This plate ties the four arm roots of a survey quadcopter together from above. Datum: frame centre, nose toward -y. The arms lie on the diagonals. Each root sits in a block 22 mm wide that ends 116 mm out, with M3 bolts 87 and 107 mm out. Each rotor lifts 11.8 N, 339 mm out.

On top sit a satellite receiver, screwed from below at (±16, -52), and a deck, screwed from above at (±40, -9) and (±29, 54) after the underside is closed off. Below lies a power board 62 mm across, whose cables rise through the plate. Power plugs 10 x 5 mm stand on the diagonals, 37.5 mm out, and must be reachable.

Antenna jacks come down with the cover and reach in to x = ±50.3, within 3.5 mm of y = 0. A radio with top sockets starts at y = 70, within 26 mm of the centreline. We need 100 a year.

The plate has to hold four roots square and still leave the middle open. I rout it from 2 mm phenolic laminate, which insulates above the power board.

Four fingers, 22 mm wide, cover the root blocks to their ends. Each rotor's 11.8 N acts 242 mm from the middle of its bolt pair. That makes 2.9 N·m, or about 143 N up and down on bolts 20 mm apart.

The hatch is 66 mm square, so the board's cables pass and its corners open over the power plugs. At the waist the plate narrows to 92 mm, which clears the descending jacks by 4.3 mm and leaves 13 mm of plate beside the hatch. The rear edge stops at y = 68, in front of the radio.

The deck's four holes are 4.2 mm for press-in nuts, since no spanner reaches the underside later. The other holes are 3.2 mm.

The model, in CadQuery:

```python
"""Upper plate. Ties the four saddles together. The harness rises through its hatch, and the whips' jacks pass its waist as the canopy goes on"""

import math
import cadquery as cq

ARM_ANGLES = (225, 45, 315, 135)  # rotors 1 to 4: front right, rear left, front left, rear right
ARM_ROOT = 78
PLATE = 2
SADDLE_LENGTH = 38
SADDLE_WIDTH = 22
SADDLE_R, SADDLE_END = ARM_ROOT + SADDLE_LENGTH / 2, ARM_ROOT + SADDLE_LENGTH
ROOT_BOLT_PITCH = 20
ROOT_BOLTS = (SADDLE_R - ROOT_BOLT_PITCH / 2, SADDLE_R + ROOT_BOLT_PITCH / 2)
M3_CLEAR = 3.2
CLINCH_HOLE = 4.2
POWER_HALF = 31
HATCH, HATCH_CORNER = 2 * POWER_HALF + 4, 8  # its corners open over the controllers' power plugs
DECK_SCREWS = [(s * x, y) for x, y in ((40, -9), (29, 54)) for s in (1, -1)]
RECEIVER_Y = -52
RECEIVER_SCREWS = 32


def on_arm(angle, r, across=0.0):
    """The x and y of a place r out along an arm and across it."""
    c, s = math.cos(math.radians(angle)), math.sin(math.radians(angle))
    return r * c - across * s, r * s + across * c


def both_sides(half):
    return [*half, *((-x, y) for x, y in reversed(half))]


def both_ends(quarter):
    return both_sides([*quarter, *((x, -y) for x, y in reversed(quarter))])


side, waist, end, half = 50, 46, 68, SADDLE_WIDTH / 2
reach = half * math.sqrt(2)
outline = both_ends([(end - reach, -end), on_arm(315, SADDLE_END, -half), on_arm(315, SADDLE_END, half), (side, reach - side),
                     (side, -16), (waist, -7)])
m3_holes = [*(on_arm(a, r) for a in ARM_ANGLES for r in ROOT_BOLTS), *((s * RECEIVER_SCREWS / 2, RECEIVER_Y) for s in (1, -1))]

hatch = cq.Workplane("XY").rect(HATCH, HATCH).extrude(PLATE).edges("|Z").fillet(HATCH_CORNER)

plate = (
    cq.Workplane("XY")
    .polyline(outline).close()
    .extrude(PLATE)
    # the waist, the arms' tips, then the corners between them
    .edges("|Z").filter(lambda e: abs(e.Center().y) < 20).fillet(10)
    .edges("|Z").filter(lambda e: abs(e.Center().y) > 70).fillet(2)
    .edges("|Z").filter(lambda e: 20 < abs(e.Center().y) < 70).fillet(15)
    .cut(hatch)
    .faces(">Z").workplane(origin=(0, 0, PLATE))
    .pushPoints(m3_holes).hole(M3_CLEAR)
    .faces(">Z").workplane(origin=(0, 0, PLATE))
    .pushPoints(DECK_SCREWS).hole(CLINCH_HOLE)
)

result = plate
```
